The user closes a bag clamp with this hand lever, which draws in a spring loop and then holds itself shut past centre. All positions are from its pivot axis.

- It turns on a fixed base whose ears are 15.4 mm across and rounded to 6 mm about the pivot.
- The pivot pin has a 3 mm shoulder that enters from one side. The shoulder ends against the inside of the far wall, and a 2.4 mm tail passes through that wall and is rolled over.
- The loop's two hooks are 1.9 mm wire. They pull 14.2 mm from the pivot, with up to 310 N together.
- The loop's legs pass outside, 22.8 mm apart.
- Closed, the lever rests on the base's tongue, 42 mm behind the pivot and 12 mm nearer the drum.
- Thumb force reaches 53 N. A finger must get under the closed lever to open it.
- 50,000 a year, for bare hands.

A folded channel gives two walls for the pin and hooks, and a stiff back for the hand. With 2 mm walls it is 20 mm wide outside and 16 mm inside. That leaves 0.3 mm a side to the ears and 1.4 mm to the loop's legs.

The pivot hole is 3.2 mm in one wall for the pin's shoulder and 2.5 mm in the other for its tail. The wire eyes are also 2.5 mm, so that a bent hook can be threaded in.

The web runs on as a thumb tail, 14 mm wide, which ends 70 mm from the pivot. That is almost five times the hooks' radius. The tail curves up by 50 degrees to let a finger under it. At its root, 53 N on a 30 mm arm gives 53 × 30 / 9.3 = 170 MPa. Soft drawing steel may yield at 140, so I use S355.

A progressive die pierces, trims and folds it. Rounded ends and tumbling suit bare hands.

The model, in FreeCAD:

```python
"""Lever."""

import math

import FreeCAD as App
import Part
from FreeCAD import Vector

SHEET = 2
BEND_R, CORNER = 0.8, 0.5  # times the thickness
FOLD = 1 + BEND_R
EARS_W = 15.4
SIDE_PLAY = 0.3
LEVER_W = EARS_W + 2 * (SIDE_PLAY + SHEET)
WEB_Y, WEB_START, WEB_END = 10, 4, 37.5
LEVER_BACK = WEB_Y + SHEET
NOSE_R, WALL_END, WALL_END_R, WALL_ROOT = 6, (35.5, 6), 2, WEB_Y - SHEET
EYE, EYE_D = (13.5, 4.5), 2.5
TAIL_W, TAIL_START, TAIL_R, TAIL_ANGLE, TAIL_TIP = 14, 39, 26, 50, 7.5
PIVOT_TAIL_HOLE = 2.5
PIVOT_HOLE = 3.2


def round_backed_box(length, width, height, radius):
    """A box along +x with its back at y = 0, rounded along the back's two long edges."""
    box = Part.makeBox(length, height, width, Vector(0, -height, -width / 2))
    edges = [e for e in box.Edges
             if abs(e.CenterOfMass.y) < 1e-6 and abs(e.CenterOfMass.x - length / 2) < 1e-6]
    return box.makeFillet(radius, edges)


def channel(length, width, height, t):
    """A folded channel along +x, with its back at y = 0 and its walls toward -y."""
    inside = round_backed_box(length, width - 2 * t, height, BEND_R * t)
    inside.translate(Vector(0, -t, 0))
    return round_backed_box(length, width, height, FOLD * t).cut(inside)


def end_radius(width):
    return width / 2 - 0.25


def curved_arm(back, width, t, root, start, radius, angle, tip):
    """A strip along +x from root: straight to start, curved toward +y, then a straight, round-ended tip."""
    centre = Vector(start, back + radius, -width / 2)
    a = math.radians(angle)
    along = Vector(math.cos(a), math.sin(a), 0) * tip

    def on_arc(r, turn):
        return centre + Vector(r * math.sin(turn), -r * math.cos(turn), 0)

    outer, middle, inner = [[on_arc(r, turn) for turn in (0, a / 2, a)]
                            for r in (radius + t, radius + t / 2, radius)]
    root_outer = Vector(root, back - t, -width / 2)
    root_inner = Vector(root, back, -width / 2)
    side = Part.Wire([
        Part.LineSegment(root_outer, outer[0]).toShape(),
        Part.Arc(*outer).toShape(),
        Part.LineSegment(outer[2], outer[2] + along).toShape(),
        Part.LineSegment(outer[2] + along, inner[2] + along).toShape(),
        Part.LineSegment(inner[2] + along, inner[2]).toShape(),
        Part.Arc(inner[2], inner[1], inner[0]).toShape(),
        Part.LineSegment(inner[0], root_inner).toShape(),
        Part.LineSegment(root_inner, root_outer).toShape(),
    ])
    arm = Part.Face(side).extrude(Vector(0, 0, width))
    end = middle[2] + along
    corners = [e for e in arm.Edges
               if math.hypot(e.CenterOfMass.x - end.x, e.CenterOfMass.y - end.y) < 1e-4
               and abs(e.Length - t) < 1e-4]
    return arm.makeFillet(end_radius(width), corners)


def lever_wall():
    """Side view of the lever's channel, as a block across its whole width."""
    edge = math.degrees(math.atan2(WALL_END[1], WALL_END[0]) + math.asin(NOSE_R / math.hypot(*WALL_END)))
    nose = Part.makeCircle(NOSE_R, Vector(0, 0, 0), Vector(0, 0, 1), 90, 270 + edge)
    a = math.radians(270 + edge)
    outline = Part.makePolygon([
        Vector(NOSE_R * math.cos(a), NOSE_R * math.sin(a), 0),
        Vector(*WALL_END, 0),
        Vector(WEB_END, WALL_ROOT, 0),
        Vector(WEB_END, LEVER_BACK, 0),
        Vector(WEB_START, LEVER_BACK, 0),
        Vector(WEB_START, NOSE_R, 0),
        Vector(0, NOSE_R, 0),
    ])
    wall = Part.Face(Part.Wire([nose] + outline.Edges)).extrude(Vector(0, 0, 2 * LEVER_W))
    wall.translate(Vector(0, 0, -LEVER_W))
    for corner, radius in ((WALL_END, WALL_END_R), ((WEB_END, WALL_ROOT), WALL_END_R), ((WEB_START, NOSE_R), CORNER * SHEET)):
        edges = [e for e in wall.Edges if e.CenterOfMass.distanceToPoint(Vector(*corner, 0)) < 1e-4]
        wall = wall.makeFillet(radius, edges)
    return wall


# the channel starts ahead of the nose and reaches below it; the side view trims it
lever = channel(NOSE_R + SHEET + WEB_END, LEVER_W, LEVER_BACK + NOSE_R + SHEET, SHEET)
lever.translate(Vector(-NOSE_R - SHEET, LEVER_BACK, 0))
lever = lever.common(lever_wall())
lever = lever.cut(Part.makeCylinder(PIVOT_TAIL_HOLE / 2, LEVER_W))
lever = lever.cut(Part.makeCylinder(PIVOT_HOLE / 2, LEVER_W, Vector(0, 0, -LEVER_W)))
lever = lever.cut(Part.makeCylinder(EYE_D / 2, 2 * LEVER_W, Vector(*EYE, -LEVER_W)))
# thumb tail: the web runs on from a plain shoulder
lever = lever.fuse(curved_arm(LEVER_BACK, TAIL_W, SHEET, WEB_END, TAIL_START, TAIL_R, TAIL_ANGLE, TAIL_TIP))

result = lever.removeSplitter()
Part.show(result)
```
